Requirements for the lower stop of a casket's bed lift:
- It sits on the foot of an upright screw and turns with it. The datum is the screw's lower end.
- The screw has a 12.7 mm thread down to its end and a 4 mm cross hole 6 mm above it.
- The lifting nut comes down the screw and must stop 12 mm above the datum. The nut's foot is flat, with a 13.5 mm clear bore.
- A steel plate that travels with the nut passes beside the collar, 10 mm from the screw's axis.
- If the key is turned on hard, the nut presses on the collar with about 2.2 kN. The collar must neither slip nor screw itself along the thread.
- Dry, greased surroundings.
- Two per casket, 600 a year.

A plain ring does it, turned from free-cutting steel bar and zinc plated. The passing plate limits the radius to under 10 mm, so I take 18 mm diameter and keep 1 mm clear.

The bore is 12.8 mm, a slide fit over the thread. A threaded collar would need locking anyway, while a 4 mm spring pin through collar and screw holds against both thrust and turning. The ring is 12 mm long with its hole at half height, so when it is flush with the screw's end the holes line up.

At 2.2 kN the nut bears on the ring between 13.5 and 17 mm, inside a 0.5 mm chamfer: 84 mm², or 26 MPa. The pin bears on two walls of 2.6 mm, which gives 2,200 / 20.8 = 106 MPa. Both are easy for this steel.

The part in OpenSCAD (millimetres):

```openscad
// Stop collar. Flush with the screw's foot, so their cross holes line up.

$fn = 96;

CHAMFER = 0.5;
PIN_D = 4;
COLLAR = [18, 12];  // on the screw's foot; the lowered nut lands on it, so an overrun of the key stays within the screw
COLLAR_BORE = 12.8;
COLLAR_PIN = COLLAR[1] / 2;
eps = 0.01;

module pin_hole() {
    translate([0, 0, COLLAR_PIN])
        rotate([0, 90, 0])
            cylinder(d = PIN_D, h = 2 * COLLAR[0], center = true);
}

module blank() {
    r = COLLAR[0] / 2;
    h = COLLAR[1];
    rotate_extrude()
        polygon([[0, 0], [r, 0], [r, h - CHAMFER], [r - CHAMFER, h], [0, h]]);
}

difference() {
    blank();
    translate([0, 0, -eps])
        cylinder(d = COLLAR_BORE, h = COLLAR[1] + 2 * eps);
    pin_hole();
}
```
